Design the front half of a 12-channel pipette's handle, 5,000 a year, wiped with 70% ethanol. In mm from the swivel axis at its lower end, x upward and z from the joint, it meets a back half 123.5 long, y −17.5 to 12.5, with a 1 high lip and holes at (28,8.1), (28,−13.1), (118.5,7.7), (118.5,−12.7); a circuit board at z 7.6, holes (80.8,−2.7), (117.5,−1.5); a drive chassis at z 2, holes (44.5,8.3), (44.5,−13.4), (72,−13.4). It carries a 30×9.4 window at (99.6,3.7), six 6.5×3.2 keys pitched 10.3×5.5 about (99.1,−9.4) on a mat, a 5.9×24.6 start button pivoting at (70,2.1,8.55), an ejector slider and lever mount, both 8 wide, at +y (x 0–18, 55–86.6), charging contacts 2.8 wide at y −7.5 and 2.5, and a 12.7 swivel bush, collared to 14.2 at x 4–15.1, whose lower journal pushes outward with 156 N (20×109/14) inside a 14.9 bore cup 2.5 long.

Nearly everything in the handle is located by this half, so I mould all the seats in one piece. PC-ABS is tough at a 1.8 mm wall and shrinks little, which keeps the edge in line with the back half. The inside is drawn toward the joint, and only the groove for the cup needs a slide.

Posts and button seats end at z 7.6, so the board closes the button's pivot grooves when it is fixed. Ribs between the keys hold the mat down on the board.

The bush turns in 12.8 mm seats, one in the end wall and one in a rib above its collar. Inside the cup only (14.8 − 12.8) / 2 = 1 mm of plastic is left round the bush, so the cup has to take the 156 N.

The seven screw bosses near the edge are tied to the side walls and have 1.5 mm pilot holes for 1.8 mm thread-forming screws. Ethanol can crack stressed PC-ABS, so these bosses are to be tested. A rebate 1.1 mm deep takes the lip.

CAD program (FreeCAD, mm):

```python
"""Front shell."""

import math
import FreeCAD as App
import Part
from FreeCAD import Vector

DRAFT, WALL = 1, 1.8
PILOT_D = 1.45
BOSS_D = 4.4
TUBE_D = 12.7
NECK, FLAT, LENGTH, LEFT, RIGHT, FRONT = 11.25, 6, 123.5, 12.5, -17.5, 13.5
MID = (LEFT + RIGHT) / 2
GRIP_X = 17
PANEL_X = 73
PANEL_END = 117.5
GRIP_PLAN = [(GRIP_X, -FLAT), (26, RIGHT), (118, RIGHT), (120.8, RIGHT + 1.5), (LENGTH, MID - 8),
             (LENGTH, MID + 8), (120.8, LEFT - 1.5), (118, LEFT), (26, LEFT), (GRIP_X, FLAT)]
PANEL_PLAN = [(PANEL_X, -FLAT), (81.5, -16), (PANEL_END, -16), (PANEL_END, 9.8), (81.5, 9.8), (PANEL_X, FLAT)]
GRIP = [(GRIP_X, NECK), (PANEL_X, FRONT), (LENGTH + 1, FRONT)]  # place, height of the front
SHELL_SCREWS = [(28, MID + 10.6), (28, MID - 10.6)]
COVER_SCREWS = [(118.5, MID + 10.2), (118.5, MID - 10.2)]
LIP = (31, 115.5)  # of the back shell, in a rebate of the front
DISPLAY_AT = (99.6, 3.7)
DISPLAY = (27, 7.4)
GLASS = (30, 9.4)
KEYPAD_AT = (99.1, -9.4)
KEY = (6.5, 3.2)
KEY_PITCH = (10.3, 5.5)
MAT_T = 1
BUTTON_AT = (70, 2.1, 8.55)
BUTTON_L = 23
BUTTON_W = 5.9
BUTTON_TOP = 16.5
BOARD_Z = 6.8
BOARD_T = 0.8
BOARD_TOP = BOARD_Z + BOARD_T
BOARD_SCREWS = [(80.8, -2.7), (117.5, -1.5)]
CONTACTS = [MID - 5, MID + 5]
CONTACT_W = 2.8
CONTACT_T = 0.3
BUSH_END = 18
BUSH_COLLAR_D = 14.2
NECK_WALL, BUSH_RIB = 4, 15.2  # the bush's collar lies between them
LOCK_X, LOCK_D = 13.2, 2.1  # a 2 mm pin, put in here, holds the bush while the head is screwed on or off
BAND_D = 15.875
BAND_BORE = 14.875
BAND_X = -0.2
BAND_L = 2.5
BAND_FLOOR = 0.8
BAND_ROOM = BAND_X + BAND_L + 0.2
CHASSIS_SCREWS, EAR_T, BOARD_RESTS = [(44.5, 8.3), (44.5, -13.4), (72, -13.4)], 2, (30, 46.5)
LINK_W = 8
SLIDER_Y, SLIDER_END = 7.45, 18
HUMP = [(60, LEFT), (87.3, 15.9)]
MOUNT_X0, MOUNT_X1 = 55, 86.6


def outline(points, z, inset=0, r=0):
    """A wire at height z round a convex, anticlockwise outline, its sides moved in and its corners rounded."""
    points = [Vector(x, y, z) for x, y in points]
    corners = []
    for before, p, after in zip(points[-1:] + points[:-1], points, points[1:] + points[:1]):
        u, v = (p - before).normalize(), (after - p).normalize()
        nu, nv = Vector(-u.y, u.x, 0), Vector(-v.y, v.x, 0)
        centre = p + (nu + nv) * ((inset + r) / (1 + u.dot(v)))
        corners.append((centre - nu * r, centre - (nu + nv).normalize() * r, centre - nv * r))
    if not r:
        return Part.makePolygon([c[0] for c in corners] + [corners[0][0]])
    edges = []
    for (start, middle, end), following in zip(corners, corners[1:] + corners[:1]):
        edges += [Part.Arc(start, middle, end).toShape(), Part.makeLine(end, following[0])]
    return Part.Wire(edges)


def prism(points, z0, z1, draft=DRAFT, r=0, inset=0):
    """An outline at height z0, drawn to z1 and narrowing by its draft on the way."""
    if not draft:
        return Part.Face(outline(points, min(z0, z1), inset, r)).extrude(Vector(0, 0, abs(z1 - z0)))
    lean = abs(z1 - z0) * math.tan(math.radians(draft))
    ends = [outline(points, z0, inset, r), outline(points, z1, inset + lean, r - lean if r else 0)]
    return Part.makeLoft(ends, True, True)


def block(x0, x1, y0, y1, z0, z1, draft=DRAFT, r=0):
    return prism([(x0, y0), (x1, y0), (x1, y1), (x0, y1)], z0, z1, draft, r)


def pad(at, size, z0, z1, more=0, draft=DRAFT, r=0):
    """A block about a centre, larger by more on each side."""
    dx, dy = size[0] / 2 + more, size[1] / 2 + more
    return block(at[0] - dx, at[0] + dx, at[1] - dy, at[1] + dy, z0, z1, draft, r)


def peg(at, d, z0, z1, draft=0.75):
    h = abs(z1 - z0)
    base, along = Vector(at[0], at[1], z0), Vector(0, 0, z1 - z0)
    if not draft:
        return Part.makeCylinder(d / 2, h, base, along)
    return Part.makeCone(d / 2, d / 2 - h * math.tan(math.radians(draft)), h, base, along)


def turned(*rows):
    """A round piece about X, from the corners (x, diameter) of its section."""
    points = [Vector(x, d / 2, 0) for x, d in rows]
    return Part.Face(Part.makePolygon(points + points[:1])).revolve(Vector(0, 0, 0), Vector(1, 0, 0), 360)


def rod(d, x0, x1):
    return Part.makeCylinder(d / 2, x1 - x0, Vector(x0, 0, 0), Vector(1, 0, 0))


def lofted(sections, inset=0):
    """A faceted body along X through sections (x, corners)."""
    body = Part.makeLoft([outline(corners, x, inset) for x, corners in sections], True, True)
    return body.rotated(Vector(0, 0, 0), Vector(1, 1, 1), 120)  # X to Y, Y to Z, Z to X


def handle_body(wall=0):
    """The front of the handle's outside, or with wall the room in it: a faceted neck, a roofed grip and a level panel."""
    a, b = LEFT + 1, RIGHT - 1
    roof = [(x, [(a, -5), (a, z - 2.2), (FLAT, z), (-FLAT, z), (b, z - 3.5), (b, -5)]) for x, z in GRIP]
    w, side = NECK + 1, FLAT - 1
    neck = [(w, -side), (w, side), (FLAT, NECK), (-FLAT, NECK), (-w, side), (-w, -side)]
    body = lofted(roof, wall).common(prism(GRIP_PLAN, 0, 15, inset=wall))
    rounding = {0: 1, WALL: WALL / 2}.get(wall)
    if rounding:
        # The upper edges of the side walls
        sides = [f for f in body.Faces
                 if abs(f.normalAt(*f.ParameterRange[::2]).z) < 0.1 and f.CenterOfMass.x > 27]
        body = body.makeFillet(rounding, [e for f in sides for e in f.Edges if e.BoundBox.ZMin > 5])
    neck_body = lofted([(-1, neck), (27, neck)], wall).common(block(wall, 28, wall - NECK, NECK - wall, 0, 15))
    panel = prism(PANEL_PLAN, 5, FRONT - wall, inset=wall)
    return body.fuse(neck_body).removeSplitter().fuse(panel).removeSplitter()


in_wall = handle_body(0.9)
in_skin = handle_body(1.2)


def boss(at, z0, z1, d=BOSS_D):
    """A screw boss, joined to the nearer side wall."""
    wall_y = LEFT if at[1] > 0 else RIGHT
    web = pad((at[0], (at[1] + wall_y) / 2), (d - 1.6, abs(wall_y - at[1])), z0, z1)
    return peg(at, d, z0, z1).fuse(web).common(in_wall)


def band_groove():
    """In the handle's lower end"""
    end = BAND_X + BAND_FLOOR + 0.2
    return turned((0, 0), (0, BAND_D + 0.7), (BAND_ROOM, BAND_D + 0.6), (BAND_ROOM, BAND_BORE - 0.08), (end, BAND_BORE - 0.14), (end, 0))


def lock_hole():
    return Part.makeCylinder(LOCK_D / 2, NECK + 1, Vector(LOCK_X, 0, 0), Vector(0, -1, 0))


def shell_half():
    """Wall, hump, seats for the swivel bush, channel for slider and return spring."""
    half = handle_body().fuse(prism([(HUMP[0][0] - 8, LEFT - 1), (89.2, LEFT - 1), HUMP[1]], 0, 6)).removeSplitter()
    half = half.cut(handle_body(WALL))
    # End wall and rib that the bush turns in, and the slider's ledge between them
    ribs = [(1, NECK_WALL, -NECK, NECK, 0), (BUSH_RIB, BUSH_END, -NECK, SLIDER_Y + 1.5, 0), (3, BUSH_RIB + 1, 5.8, SLIDER_Y + 1.5, 3)]
    half = half.fuse([block(*plan, 10.5, z, 0.5).common(in_wall) for *plan, z in ribs]).removeSplitter()
    half = half.cut([rod(TUBE_D + 0.1, -1, BUSH_END + 1), rod(BUSH_COLLAR_D + 0.2, NECK_WALL, BUSH_RIB), band_groove(), lock_hole()])
    # Channel for the slider's rail and the return spring, flush with the floor of the slot
    channel = block(NECK_WALL - 0.1, SLIDER_END + 1, SLIDER_Y - 0.1, NECK - WALL + 0.25, 0, 6.2)
    return half.cut(channel.common(in_skin)).removeSplitter()


def side_slots():
    return [block(-1, SLIDER_END + 0.03, SLIDER_Y - 0.1, 15, 0, LINK_W / 2 + 0.2),
            block(MOUNT_X0 - 0.1, MOUNT_X1 + 0.1, 9, 20, 0, LINK_W / 2 + 0.1)]


def keys():
    return [(KEYPAD_AT[0] + i * KEY_PITCH[0], KEYPAD_AT[1] + j * KEY_PITCH[1]) for j in (0.5, -0.5) for i in (-1, 0, 1)]


def front_openings():
    """Display bevel, key recess, key holes and the start button's slot."""
    x, y, _ = BUTTON_AT
    half = BUTTON_W / 2 + 0.2
    slot = block(x - BUTTON_L - 0.4, x + 1.9, y - half, y + half, 10, 18, 0).common(
        block(x - BUTTON_L - 0.4, x + 9, y - half, y + half, 10, 18, 0, half - 0.3))
    return [pad(DISPLAY_AT, DISPLAY, FRONT, FRONT - WALL, 0.9, 26), pad(KEYPAD_AT, (31.6, 11.2), FRONT, FRONT - 0.8, draft=30, r=1),
            *[pad(k, KEY, FRONT, FRONT - WALL, 0.2, 0, 0.8) for k in keys()],
            slot.cut(block(x - 3.8, x + 9, y - 1.65, y + 1.65, 9, 19, 0, 0.5))]


def contact_notches():
    """In the top end. Their sides lean 3°, as the mould's halves shut beside them"""
    return [pad((LENGTH - 1, y), (4, CONTACT_W), 0, BOARD_TOP + CONTACT_T + 0.2, 0.53, 3) for y in CONTACTS]


ceiling, (bx, by, bz) = FRONT - WALL, BUTTON_AT
shell = shell_half()
rebate = prism(GRIP_PLAN, 0, 1.1, 0, inset=0.9)
shell = shell.cut(rebate.common(block(LIP[0] - 0.2, LIP[1] + 0.2, RIGHT, LEFT, 0, 2, 0)))

# Inside: frame round the display, ribs on the key mat, seats for the button, posts on the board
inside = [pad(DISPLAY_AT, GLASS, ceiling + 0.5, BOARD_TOP + 0.4, 1.3, 0.5)]
inside += [pad((KEYPAD_AT[0] + i * KEY_PITCH[0], -10), (1.2, 13), ceiling + 0.5, BOARD_TOP + MAT_T - 0.1, draft=0.5) for i in (-1.5, -0.5, 0.5, 1.5)]
inside += [pad((bx, by + s * 4.2), (4.6, 2), ceiling + 0.5, BOARD_TOP, draft=0.5) for s in (-1, 1)]
inside += [peg(at, 2, ceiling, BOARD_TOP) for at in ((BOARD_RESTS[0], 2.5), (BOARD_RESTS[0], -2.5), (60, -8))]
inside += [peg(at, 3.9, ceiling + 0.5, BOARD_TOP) for at in BOARD_SCREWS]
shell = shell.fuse([s.common(in_wall) for s in inside]).removeSplitter()
shell = shell.cut(pad(DISPLAY_AT, GLASS, BOARD_TOP, ceiling, 0.13, 0.5))
shell = shell.cut(pad((bx, by), (2, 12), BOARD_TOP, bz + 1.05, draft=0))
shell = shell.cut([peg(at, PILOT_D, BOARD_TOP, FRONT - 1.1, 0) for at in BOARD_SCREWS])

for at, foot in [*[(at, 0) for at in SHELL_SCREWS + COVER_SCREWS], *[(at, EAR_T) for at in CHASSIS_SCREWS]]:
    shell = shell.fuse(boss(at, FRONT, foot)).removeSplitter()
    shell = shell.cut(peg(at, PILOT_D + 0.06, foot, FRONT, 0.55).common(in_skin))

# The block that the button forks round
slope = Part.makeBox(18, 18, 5, Vector(-9, -9, 0))
slope.Placement = App.Placement(Vector(bx + 4.5, 0, FRONT - 0.3), App.Rotation(Vector(0, 1, 0), 42))
fork_block = block(bx - 3.8, bx + 4.5, by - 1.65, by + 1.65, FRONT - 1, BUTTON_TOP + 0.1, r=0.5).cut(slope)
shell = shell.fuse(fork_block).removeSplitter()

shell = shell.cut(front_openings() + side_slots() + contact_notches())

result = shell.removeSplitter()
Part.show(result)
```
